- Job: close the opening in a vehicle's front wall through which a depth camera looks, and keep dust out.
- Datum: the opening's centre, on the wall's inner face.
- Opening: 86 mm wide, 46 high, corners of 3 mm radius.
- Wall: 1.5 mm painted steel, bowed outward across its width. Its inner face has a radius of 1,698.5 mm.
- The part goes on from inside and leaves the outside free of screws.
- Camera: 80 mm wide, front face 19.5 mm behind the wall. It works in infrared and must see without distortion.
- Room: 34 mm above the centre, 45 below, 100 to either side.
- Load: a finger's push. Indoors, 5 to 40 °C.
- 200 a year.

Acrylic can be had clear to infrared and dark to the eye, and the laser leaves it a clean edge. I use a plain 2 mm sheet, 106 x 66 mm. It overlaps the opening by 10 mm all round, which gives a band wide enough to bond and no need for screws. Above the opening there are only 11 mm of room, so the overlap could hardly be wider.

The wall's bow matters more than it looks. Over 106 mm, a flat pane would stand 0.8 mm off the steel in the middle. Pressed in cold, it would pull at its bond for good. So the pane is bent hot over a form to the wall's inner radius and lies against it without strain.

The thickness stays even and the curve is very slight, so the camera looks through it almost as through flat glass. Its front face is still 17.5 mm away.

The model, in CadQuery:

```python
"""Window. Bent to the front's inside, which touches z = 0."""

import math
import cadquery as cq

BOW_R = 1700
SKIN = 1.5  # sheet of the shell
PANE = (106, 66)
PANE_T = 2

inside, half = BOW_R - SKIN, PANE[0] / 2 / BOW_R


def end(r):
    """Right-hand end of the arc of radius r about the bow's axis."""
    return r * math.sin(half), r * math.cos(half) - inside


x_out, z_out = end(inside)
x_in, z_in = end(inside - PANE_T)

window = (
    cq.Workplane("XZ")
    .moveTo(-x_out, z_out)
    .threePointArc((0, 0), (x_out, z_out))
    .lineTo(x_in, z_in)
    .threePointArc((0, -PANE_T), (-x_in, z_in))
    .close()
    .extrude(PANE[1] / 2, both=True)
)

result = window
```
